Turning half of a prosthetic wrist; it carries the hand. Datum: wrist axis, x = 0 at the seam, hand toward +x. Angles count from the back of the hand toward the little finger.
- Bearing in the nylon wrist body: 24.3 mm bore from x −17.3 to −5, flat faces at both ends. A 33 mm retainer closes the rear.
- Lock: seven teeth at a pitch of 360/51 degrees, reaching in to radius 18.7, x −5.2 to −0.5.
- Stop: a lug on the body's front face, 24 degrees wide, out to radius 16, 2.5 mm high. The hand turns 180 degrees, from palm down to palm up; halfway, the lug's middle stands at 322 degrees.
- Hand collar: 44.4 mm bore, 8.4 mm deep, with two keys 4.7 mm wide, reaching in to radius 19.8, at 113 and 233 degrees. Three M2.5 screws come in radially at x 3.7, at 53, 173 and 293 degrees.
- Four 1.3 mm leads pass through the middle and twist with the hand.
- Loads: 9.8 N m of tilt, 3.5 N m of twist.

Journal, toothed disc and spigot are one piece. Sintered PA12 runs on the nylon body without a bushing at these slow, hand-driven turns. It is built with its axis upright, so that journal and teeth come out true.

The journal is 24 mm with an 11 mm bore for the leads. With the screw pilots taken off, its section modulus is about 1,240 mm³, so 9.8 N m makes 7.9 MPa. The bearing is short, so the disc's rear face and the retainer take most of the tilt. Four 2.4 mm pilots, 10.5 mm deep, hold the retainer's screws in the middle of the journal's wall.

The 51 teeth stand 1.4 mm high and narrow from 60% of the pitch at the root to 33% at the tip, which lets the lock drop in easily. A track of 204 degrees in the disc's rear gives the 24-degree lug its 180 degrees.

The 44 mm spigot has two keyways for the twist and three heat-set inserts, so the hand can come off often. Its mouth is bored out to 32 mm for the leads.

The part in FreeCAD (millimetres):

```python
"""Wrist rotor."""

import math
import FreeCAD as App
import Part
from FreeCAD import Vector

WRIST_TEETH = 51
WRIST_STEP = 360 / WRIST_TEETH
HAND_ROLL = 40
WRIST_ROLL = HAND_ROLL + 2 * WRIST_STEP
GAP = 0.3  # between printed pieces that move on each other
PILOT = 0.8  # pilot hole of a thread-forming screw, over its diameter
INSERT_LENGTH = 4
WRIST_WEB = (-8.2, -5)
JOURNAL_R = 12
JOURNAL_END = -17.5
WIRE_R = 5.5
GEAR_R = 20
GEAR_ROOT_R = 18.6
TOOTH_TIP = 0.33
TOOTH_ROOT = 0.6
SPIGOT_R, SPIGOT_LENGTH, SPIGOT_BORE_R, SPIGOT_FLOOR = 22, 7.8, 16, 2.5
HAND_SCREW_X, HAND_SCREWS, HAND_KEYS, KEY_W, KEY_DEPTH = 3.7, (53, 173, 293), (113, 233), 5, 2.5
RETAINER_CIRCLE = 8.7
RETAINER_SCREWS = (45, 135, 225, 315)
STOP_LENGTH, STOP_R, STOP_HALF, WRIST_RANGE = 2.5, 16, 12, 90
SOCKET_ROLL = 2
THUMB_UP = SOCKET_ROLL + 90  # the hand's roll in the middle of the wrist's range, which runs from palm down to palm up


def sin(degrees):
    return math.sin(math.radians(degrees))


def cos(degrees):
    return math.cos(math.radians(degrees))


def both(half):
    return -half, half


def radial(x, angle, r):
    """A place on the arm's circumference, with z pointing outward."""
    turn = App.Placement(Vector(0, 0, 0), App.Rotation(Vector(1, 0, 0), angle))
    return turn * App.Placement(Vector(x, 0, r), App.Rotation())


def placed(shape, place):
    return shape.transformed(place.toMatrix())


def slab(x, y, z):
    """A box between limits."""
    return Part.makeBox(x[1] - x[0], y[1] - y[0], z[1] - z[0], Vector(x[0], y[0], z[0]))


def rod(d, z):
    """A cylinder along z, between limits."""
    return Part.makeCylinder(d / 2, z[1] - z[0], Vector(0, 0, z[0]))


def shaft(d, x):
    """A cylinder along x, between limits."""
    return Part.makeCylinder(d / 2, x[1] - x[0], Vector(x[0], 0, 0), Vector(1, 0, 0))


def polygon(points):
    return Part.Face(Part.makePolygon(points + points[:1]))


def turned(profile, angles=(0, 360)):
    """A profile of (x, radius) points, revolved about x."""
    face = polygon([Vector(x, -r * sin(angles[0]), r * cos(angles[0])) for x, r in profile])
    return face.revolve(Vector(0, 0, 0), Vector(1, 0, 0), angles[1] - angles[0])


def insert_hole(d, depth, length=INSERT_LENGTH):
    """Seat of a heat-set insert whose face lies at the origin, and room for the screw's tip."""
    return rod(d + 1, (-length, 0)).fuse(rod(1.1 * d, (-depth, 0)))


def tooth_gap(angle, inset=0):
    """Corners (y, z) of the gap between two of the rotor's teeth, drawn in by inset."""
    tip, root = [(1 - share) * WRIST_STEP / 2 - math.degrees(inset / GEAR_R) for share in (TOOTH_TIP, TOOTH_ROOT)]
    return [(-r * sin(angle + a), r * cos(angle + a)) for a, r in ((-tip, GEAR_R), (-root, GEAR_ROOT_R + inset), (root, GEAR_ROOT_R + inset), (tip, GEAR_R))]


def stop_arc(angles, inner, play=0):
    """The lug on the wrist body's web, or its track in the rotor."""
    x0, x1 = WRIST_WEB[1], WRIST_WEB[1] + STOP_LENGTH + play
    return turned([(x0, inner), (x0, STOP_R + play), (x1, STOP_R + play), (x1, inner)], angles)


part = turned([(JOURNAL_END, WIRE_R), (JOURNAL_END, JOURNAL_R - 0.5), (JOURNAL_END + 0.5, JOURNAL_R), (0, JOURNAL_R), (0, SPIGOT_R), (SPIGOT_LENGTH - 0.6, SPIGOT_R),
               (SPIGOT_LENGTH, SPIGOT_R - 0.6), (SPIGOT_LENGTH, SPIGOT_BORE_R), (SPIGOT_FLOOR, SPIGOT_BORE_R), (SPIGOT_FLOOR, WIRE_R + 2), (SPIGOT_FLOOR - 2, WIRE_R)])

gear_x = WRIST_WEB[1] + 0.1
corners = [Vector(gear_x, y, z) for k in range(WRIST_TEETH) for y, z in tooth_gap(180 + k * WRIST_STEP)]
gear = polygon(corners).extrude(Vector(-gear_x, 0, 0))
gear = gear.cut(shaft(2 * (JOURNAL_R - 1), (gear_x - 1, 1)))
part = part.fuse(gear).removeSplitter()

part = part.cut(stop_arc([WRIST_ROLL - THUMB_UP + end for end in both(WRIST_RANGE + STOP_HALF)], JOURNAL_R, GAP))

for angle in HAND_KEYS:
    key = slab((0.9, SPIGOT_LENGTH), both(KEY_W / 2), (-KEY_DEPTH, 1))
    part = part.cut(placed(key, radial(0, angle, SPIGOT_R)))

for angle in HAND_SCREWS:
    hole = rod(3.5, (0, 1)).fuse(insert_hole(2.5, SPIGOT_R - SPIGOT_BORE_R + 1)).removeSplitter()
    part = part.cut(placed(hole, radial(HAND_SCREW_X, angle, SPIGOT_R - 0.1)))

for angle in RETAINER_SCREWS:
    pilot = shaft(3 * PILOT, (JOURNAL_END, JOURNAL_END + 10.5))
    part = part.cut(placed(pilot, radial(0, angle, RETAINER_CIRCLE)))

result = part.removeSplitter()
Part.show(result)
```
